The front half of a robot's neck cover also holds the fan that blows filtered air down through the deck, and 100 are needed a year for outdoor use. From the pan axis and the deck's surface, the rear half meets it 64 to each side, along a crease 108, 45, 50 and 54 ahead at heights of 2, 91, 128 and 148, and its M4 screws come from the rear 50 to each side, 84 ahead at 18 high and 41 ahead at 111 high; its floor, 25 to 28 high, ends 45 ahead and has a slot 61 wide, open to the front, for a 60 mm mast that is centred 10 ahead. The fan, 50 × 50 × 15 with M3 holes 40 apart, hangs centred 73 ahead with its top 22 high under a 5 mm filter mat that is changed from behind, while sensor boxes sweep round outside a radius of 93 from 68 high upward, and a lidar bracket stands 137 ahead.

The fan needs depth at the bottom, and the sweeping boxes allow little above 68 mm. So the face is raked: it stands 130 ahead of the axis at the deck and 64 at a height of 91, and its corners are bevelled in to 45 from the centre line, which keeps them just inside the 93 radius.

Inside are a shelf, bosses and a floor that point in different directions. A mould would need slides for them; at 100 a year I print it in PA12 powder, then fill, sand and paint it.

Walls are about 3 mm on the raked part and up to 3.75 above it. The shelf has a 47 bore for the air, four inserts for the fan, and above them a 5 mm slot for the mat, which a 1.5 sill keeps from sliding out. A 3 mm floor meets the other half's, to part the filtered air from the rest. Alone, the two floors leave the other one's slot open in front of the mast, 61 × 35 less half the mast's circle, or about 7 cm², and the fan's air could turn back up through it. A tongue on this floor can't fill it: to get round the mast it would have to come in from 30 further ahead, and the lidar bracket leaves 7. So a block of closed-cell foam fills the slot: 62 wide, glued round the front of the mast from 22 to 30 high before the covers go on, and reaching from 10 to 46 ahead. The slot squeezes it by 0.5 at each side and this floor by 1, and it stays just under the mat's way out, which starts 30.5 high. Four 10 mm bosses take M4 inserts, because threads in nylon would wear.

The part in CadQuery (millimetres):

```python
"""Neck front. x: left, y: rear, z: up; the origin lies 4 behind the pan axis and 434 under the deck's surface."""

import cadquery as cq

INSERT_D, INSERT_L, FAN_INSERT = 5, 8, (4, 6)
DECK_Z = 434
SHELL_GAP = 1.5
NECK_X = 64
NECK_WALL = 3
NECK_TOP = 583
NECK_BEVEL = 10
NECK_PLAY = 0.7
NECK_ROWS = [(DECK_Z + SHELL_GAP, 45, -134, -112, 19), (525, 45, -68, -49, 48), (562, 51, -68, -54, 59), (NECK_TOP - NECK_PLAY, 54, -69, -58, 55)]
NECK_LUG_X = 50
NECK_LUGS = [(452, -88), (545, -45)]
FAN, FAN_PITCH, FAN_Y, FAN_Z, SHELF_T = (50, 15), 40, -77, 456, 7
BAFFLE_Z = 459
BAFFLE_Y = -49
FILTER_GAP = 5
FILTER_SILL = 1.5


def neck_section(row, inset=0):
    _, x, front, knee, rear = row
    slant = 1.25 * inset
    left = [(x - inset / 2, front + slant), (NECK_X - inset, knee + inset / 2), (NECK_X - inset, rear - inset / 2), (NECK_X - NECK_BEVEL - inset / 2, rear + NECK_BEVEL - inset)]
    return [(s * u, v) for s in (1, -1) for u, v in left[::s]]


def neck_loft(outline):
    wires = [cq.Wire.makePolygon([(u, v, row[0]) for u, v in outline(row)], close=True) for row in NECK_ROWS]
    return cq.Workplane(obj=cq.Solid.makeLoft(wires, True))


def neck_wall(row):
    """The wall of the front piece; it parts from the main cover at the crease behind the front bevels."""
    outer, inner = neck_section(row), neck_section(row, NECK_WALL)
    return [outer[k] for k in (6, 7, 0, 1)] + [inner[k] for k in (1, 0, 7, 6)]


def neck_lugs(y, z, d, depth):
    """A pair of cylinders that go forward from y."""
    return cq.Workplane("XZ", origin=(0, y, z)).pushPoints([(NECK_LUG_X, 0), (-NECK_LUG_X, 0)]).circle(d / 2).extrude(depth)


shelf_h = SHELF_T + FILTER_GAP + 2
core = neck_loft(lambda row: neck_section(row, 1))

# the fan's shelf
inside = cq.Workplane(origin=(0, FAN_Y + FAN[0] / 2 + 3 - 80, FAN_Z)).box(FAN[0] + 6, 80, shelf_h, centered=(True, False, False))
for z, y in NECK_LUGS:
    inside = inside.union(neck_lugs(y, z, 10, 30))
inside = inside.intersect(core)

# it ends straight: foam round the mast fills the slot in the other half's floor
floor = (
    cq.Workplane(origin=(0, BAFFLE_Y - 2 * NECK_X, BAFFLE_Z))
    .box(2 * (NECK_X - NECK_WALL - 0.3), 2 * NECK_X, NECK_WALL, centered=(True, False, False))
    .intersect(core)
)

front = neck_loft(neck_wall).union(inside).union(floor)
for z, y in NECK_LUGS:
    front = front.cut(neck_lugs(y, z, INSERT_D, INSERT_L + 1))
front = front.cut(cq.Workplane(origin=(0, FAN_Y, FAN_Z)).circle((FAN[0] - 3) / 2).extrude(shelf_h))
for length, sill in ((FAN[0], 0), (2 * FAN[0], FILTER_SILL)):  # the filter mat slides in from behind, over a sill
    front = front.cut(
        cq.Workplane(origin=(0, FAN_Y - FAN[0] / 2, FAN_Z + SHELF_T + sill))
        .box(FAN[0], length, FILTER_GAP - sill, centered=(True, False, False))
    )
front = front.cut(
    cq.Workplane(origin=(0, FAN_Y, FAN_Z))
    .rarray(FAN_PITCH, FAN_PITCH, 2, 2)
    .circle(FAN_INSERT[0] / 2)
    .extrude(SHELF_T)
)

result = front
```
